A bench instrument's console and its table base, a folded tray of 1.5 mm steel, are joined at the tray's end flange. That flange hangs only from the tray's top and is not joined to the side flange at the corner. When people carry the machine by its ends, the lower M4 screw at each corner is pulled with 300 N. This part sits inside the corner and leads that pull into the side flange. From the corner's inside edge, at mid-height, the two screws lie 15.5 mm along the end flange, 10 mm up and 10 mm down. At one of the two corners only, an M3 screw for a cable clip passes the side flange 16 mm from the corner, 8 mm up. The free height inside, from the end flange's lower edge to the bend under the top, is 34 mm. Two per machine make 300 a year.

The end flange alone would bend open, since it has no side support. An angle across the corner gives it one: the short leg takes the screws, and the long leg lies on the side flange, where spot welds load it in shear.

I cut it from 3 mm S235, fold it once at 3 mm inside radius, and tap it. With 300 N at 12.5 mm from the long leg's inner face, half of the 33 mm height sees 300 × 12.5 / (16.5 × 3² / 6), about 150 MPa. At 1.5 mm thickness it would be four times that, beyond yield.

The short leg is 26 mm, the long one 50 mm for a row of welds. Three millimetres hold four turns of M4, so no nuts are needed in the corner. The clip's 3.4 mm hole is in every piece. The screws lie evenly about mid-height, so the same piece turned over fits the opposite corner.

The model, in build123d:

```python
"""Corner angle."""

import math
from build123d import *

CUT = Mode.SUBTRACT
CLEAR = {2.5: 2.9, 3: 3.4, 4: 4.5, 5: 5.5, 6: 6.6}
T, BEND = 1.5, 1.5  # sheet of the case, and its inside bend radius
CON_R = -194
WALL_R = CON_R - T
BASE_BOTTOM, BASE_TOP, TRAY_HALF = 13, 53, 81
ANGLE_T, ANGLE_H, ANGLE_LEGS = 3, 33, (50, 26)  # in the tray's corners at the console
WAYS = {"+X": (1, 0, 0), "-X": (-1, 0, 0), "+Y": (0, 1, 0), "-Y": (0, -1, 0), "+Z": (0, 0, 1), "-Z": (0, 0, -1)}
FLIP = Rot(180, 0, 0)


def spot(way, level, a, b):
    """A place on the face at level that looks that way; a and b are the two other coordinates."""
    origin = {"X": (level, a, b), "Y": (a, level, b), "Z": (a, b, level)}[way[1]]
    return Location(Plane(origin, x_dir=(0, 1, 0) if way[1] == "X" else (1, 0, 0), z_dir=WAYS[way]))


def spots(way, level, points):
    return [spot(way, level, *p) for p in points]


def grid(w, h, x=0, y=0):
    return [(x + i * w / 2, y + j * h / 2) for i in (-1, 1) for j in (-1, 1)]


def on(places, inner):
    """The inner places, as they lie on each of the places."""
    return [p * q for p in places for q in inner]


def sunk(places, depth, flip=False):
    return on(places, [Pos(0, 0, -depth) * (FLIP if flip else Pos())])


def seen(origin, places):
    """The places in the coordinates of a piece that stands at origin."""
    return on([origin.inverse()], places)


AT_ANGLES = [Pos(WALL_R + T, s * (TRAY_HALF - T), (BASE_BOTTOM + BASE_TOP) / 2) * turn for s, turn in ((-1, Pos()), (1, FLIP))]
TRAY_SCREWS = spots("-X", WALL_R - T, grid(128, 20, 0, 33))
SADDLE_SCREWS = spots("-Y", -TRAY_HALF, [(-178, 41), (-21, 24)])


def outline(points):
    """A sketch through corners (x, y), or (x, y, radius) where they are rounded."""
    with BuildSketch(mode=Mode.PRIVATE) as sketch:
        Polygon(*[p[:2] for p in points], align=None)
        for x, y, radius in (p for p in points if len(p) > 2):
            fillet(sketch.vertices().sort_by_distance((x, y, 0))[0], radius)
    return sketch.sketch


def folded(points, t=T, radius=BEND):
    """The section of a bent sheet: one face runs through the points, the sheet lies to their left, and a third number is a bend's own inside radius."""
    ways = [(Vector(*b[:2]) - Vector(*a[:2])).normalized() for a, b in zip(points, points[1:])]
    near, far = [], []
    for k, p in enumerate(points):
        a, b = ways[max(k - 1, 0)], ways[min(k, len(ways) - 1)]
        q = Vector(*p[:2]) + Vector(-a.Y - b.Y, a.X + b.X) * (t / (1 + a.dot(b)))
        r, left = p[2] if len(p) > 2 else radius, a.cross(b).Z > 0
        bent = 0 < k < len(points) - 1
        near.append((*p[:2], r + t * left) if bent else p[:2])
        far.append((q.X, q.Y, r + t * (not left)) if bent else (q.X, q.Y))
    return outline(near + far[::-1])


def slab(axis, a, b, sketch, mode=Mode.ADD, at=Pos()):
    """Extrudes the sketch along the axis from a to b; it is drawn in the two other coordinates."""
    plane = {"X": Plane.YZ.offset(a), "Y": Plane.XZ.offset(-a), "Z": Plane.XY.offset(a)}[axis]
    way = (at * Pos(WAYS["+" + axis])).position - at.position
    extrude(at * (plane * sketch), amount=abs(b - a), dir=way * math.copysign(1, b - a), mode=mode)


def boss(d, a, b, places=(Pos(),), mode=Mode.ADD):
    with Locations(*on(places, [Pos(0, 0, (a + b) / 2)])):
        Cylinder(d / 2, abs(b - a), mode=mode)


def drill(places, d, depth, skip=0):
    boss(d, -skip, -skip - depth, places, CUT)


ANGLE_THREADS = seen(AT_ANGLES[0], sunk(TRAY_SCREWS[:2], 2 * T))

with BuildPart() as angle:  # it leads the moment of the tray's side flange into the screws in the console's wall
    slab("Z", -ANGLE_H / 2, ANGLE_H / 2, folded([(0, ANGLE_LEGS[1]), (0, 0), (ANGLE_LEGS[0], 0)], ANGLE_T, ANGLE_T))
    drill(ANGLE_THREADS, 4, ANGLE_T)
    drill(seen(AT_ANGLES[0], SADDLE_SCREWS[:1]), CLEAR[3], ANGLE_T, T)

result = angle.part
```
